A robot turns just over half a turn each way, so its end stop has to swing aside. Design the lever that does this. Take the pivot as datum: a shoulder screw, 20 mm in diameter, with 40.5 mm free under its head. The robot's turning axis is parallel, 235 mm away. Round it turns a neck of 110 mm radius with a dog that reaches out to 153 mm and hangs down to 6 mm above the lever's underside. The dog pushes the lever over until it lies on a rubber buffer, 63 mm across, one on each side. Each buffer's face lies 22 mm from the pivot, at 15.6° to the line between the two axes, with its centre 60 mm along. The swing is 21° each way. Past that, the drive's 1,500 N m lands it on the edge of an iron post, 20 mm behind the buffer's face and 110 mm along. Dust and weld spatter; 400 a year.

The lever is a flat profile, so it is plasma-cut from 40 mm S355 plate, and only the pivot is machined: its hole is reamed and spot-faced. At 40 mm the lever overlaps the dog by 34 mm in height, and the bare plate would have 0.5 mm of play under the screw's head. But rolled plate of this size may be over 1 mm too thick, and the screw would then clamp the lever. So every lever is spot-faced on top, 32 mm across round the hole, down to 39.5 mm from its underside. That takes in the screw's 30 mm head and leaves it at least 1 mm of play, however thick the plate.

It reaches 122 mm from the pivot. That leaves 3 mm to the neck and 40 mm of overlap with the dog.

The head is 44 mm wide, to touch the buffers' planes 22 mm from the pivot. The sides taper by 5.4° toward a 22 mm tip, so that after 21° of swing a side lies flat on its buffer.

With the tip on iron, 118 mm from the pivot, the dog presses with about 16 kN, 23 mm short of it. That bends the lever, 26 mm wide there, with 16 × 23 × 95 / 118 = 296 N m, or 66 MPa. Paint keeps rust off.

The model, in build123d:

```python
"""Stop lever. The dog under the frame swings it against a buffer, just past half a turn either way. With the buffer squeezed it lands on the post, still in the dog's way."""

import math
from collections import namedtuple
from build123d import *

JigHole = namedtuple("JigHole", "at along kind d depth through sink", defaults=(False, 0))
PITCH = {3: 0.5, 4: 0.7, 5: 0.8, 6: 1, 8: 1.25, 10: 1.5, 12: 1.75, 16: 2, 27: 2}
LEVER_T = 40
LEVER = [(0, 0, 22), (118, -7, 4), (118, 7, 4)]
LEVER_PIN = 20
SPOT_D, SPOT_Z = 32, 39.5  # room for the screw's head, since rolled plate may be over 1 mm too thick


def polar(r, angle, about=(0, 0)):
    return (about[0] + r * math.cos(math.radians(angle)), about[1] + r * math.sin(math.radians(angle)))


def slope(angle):
    return math.tan(math.radians(angle))


def belt_arcs(circles):
    """A line drawn taut round circles (x, y, r), anticlockwise: each circle with the angles where it meets and leaves it."""
    leave = [math.degrees(math.atan2(b[1] - a[1], b[0] - a[0]) - math.acos((a[2] - b[2]) / math.dist(a[:2], b[:2]))) for a, b in zip(circles, circles[1:] + circles[:1])]
    return [(c, leave[k - 1], leave[k - 1] + (leave[k] - leave[k - 1]) % 360) for k, c in enumerate(circles)]


def belt(circles):
    with BuildSketch() as sketch:
        if len(circles) == 1:
            with Locations(circles[0][:2]):
                Circle(circles[0][2])
        else:
            arcs = [[polar(c[2], a, c) for a in (meet, (meet + leave) / 2, leave)] for c, meet, leave in belt_arcs(circles)]
            with BuildLine():
                for k, arc in enumerate(arcs):
                    Line(arcs[k - 1][2], arc[0])
                    ThreePointArc(*arc)
            make_face()
    return sketch.sketch


def rounded(corners):
    """A polygon of (x, y, corner radius)."""
    with BuildSketch() as sketch:
        Polygon(*[c[:2] for c in corners], align=None)
        for x, y, *r in corners:
            if r and r[0]:
                fillet(sketch.vertices().sort_by_distance((x, y, 0))[0], r[0])
    return sketch.sketch


def spun(corners, plane=Plane.XY):
    """A section of (radius, level, corner radius) revolved about the plane's z."""
    with BuildPart() as body:
        revolve(Plane.XZ * rounded(corners), Axis.Z)
    return plane.location * body.solid()


def rod(d, z0, z1, at=(0, 0), plane=Plane.XY):
    return plane.location * Solid.make_cylinder(d / 2, abs(z1 - z0), Plane((*at, min(z0, z1))))


def tap_drill(d):
    return round(d - PITCH[d] + 0.01, 1)


def drilled_depth(hole):
    """A blind hole is drilled deeper than it is tapped or reamed."""
    return hole.depth + (0 if hole.through or hole.kind == "drill" else 2 * PITCH[hole.d] if hole.kind == "tap" else 1)


def hole_shape(hole):
    r, deep = hole.d / 2, drilled_depth(hole)
    if deep == hole.depth:
        return rod(hole.d, 0, -deep)
    core = tap_drill(hole.d) / 2 if hole.kind == "tap" else r - 0.1
    return spun([(0, 0), (r, 0), (r, -hole.depth), (core, -hole.depth), (core, -deep), (0, -deep - core * slope(20))])


def jig_drill(holes):
    for h in holes:
        place = Plane(h.at, z_dir=-Vector(h.along)).location
        add(place * hole_shape(h), mode=Mode.SUBTRACT, clean=False)
        if h.sink:
            add(place * spun([(0, 0), (h.sink / 2, 0), (0, -h.sink / 2)]), mode=Mode.SUBTRACT, clean=False)


Flat = namedtuple("Flat", "thick outline holes")
STOP_LEVER = Flat(LEVER_T, LEVER, [])
STOP_LEVER_JIG = [JigHole((0, 0, LEVER_T), (0, 0, -1), "ream", LEVER_PIN, LEVER_T, True),
                  JigHole((0, 0, LEVER_T + 2), (0, 0, -1), "spot face", SPOT_D, LEVER_T + 2 - SPOT_Z, True)]
flat = STOP_LEVER
jig = STOP_LEVER_JIG

with BuildPart() as sheet:
    extrude(belt(flat.outline), amount=flat.thick)
    for hole in flat.holes:
        extrude(belt(hole), amount=flat.thick, mode=Mode.SUBTRACT)
    jig_drill(jig)

result = sheet.part
```
